Seal between the rear end of a servo motor and the metal cover over its plugs.

- Datum: centre of the motor's flat rear face.
- Motor face: 130 mm square, corners cut off by 37 mm along each side.
- Cover: its rim presses on the outer 5 mm of that face, and on round posts about 11 mm across at the screws.
- Four M5 screws pass through at (±59, ±22).
- Two cable plugs, 12 x 16 mm, stand on the face at (±13, 0) and must stay free.
- The joint must keep out dust and short immersion (IP67), and a hose jet as well.
- Two in each robot, 3,000 a year.

The screws decide the width. They sit 6 mm in from the edge, so their 5.5 mm holes leave only about 3 mm of the 5 mm band under the rim, and water can come down past the screws. The seal therefore has to run inside the holes too, under the cover's posts, which reach about 11.5 mm in from the edge. I make the ring 13 mm wide all round, which covers the posts with 1.5 mm to spare and leaves a window 104 mm across for the plugs.

The outside follows the motor's own outline, but its eight corners are rounded R15 and so lie 1.2 mm inside the motor's; nothing shows or gets pinched. The sheet is 1.5 mm NBR, squeezed to 1.2. One flat shape with four holes and a window comes off a steel-rule die in a single stroke.

The model, in CadQuery:

```python
"""Motor gasket."""

import math
import cadquery as cq

CLEAR = {3: 3.4, 4: 4.5, 5: 5.5, 6: 6.6, 8: 9, 10: 11, 12: 13.5, 16: 17.5}
GASKET_SHEET = 1.5

# The big motor's rear end
side = 130
corner = 37
corner_radius = 15
rim = 13


def motor_end(side, corner, radius):
    """The outline of a motor's bevelled rear end, with its corners rounded for the gasket."""
    return (
        cq.Workplane("XY")
        .rect(side, side)
        .extrude(GASKET_SHEET)
        .edges("|Z")
        .chamfer(corner)
        .edges("|Z")
        .fillet(radius)
    )


# The bevels move inward by the same width as the straight sides
window = motor_end(side - 2 * rim, corner - rim * (2 - math.sqrt(2)), corner_radius - rim)

result = (
    motor_end(side, corner, corner_radius)
    .cut(window)
    .faces(">Z")
    .workplane(origin=(0, 0, GASKET_SHEET))
    .rect(side - 12, side - 2 * corner - 12, forConstruction=True)  # cover screws
    .vertices()
    .hole(CLEAR[5])
)
```
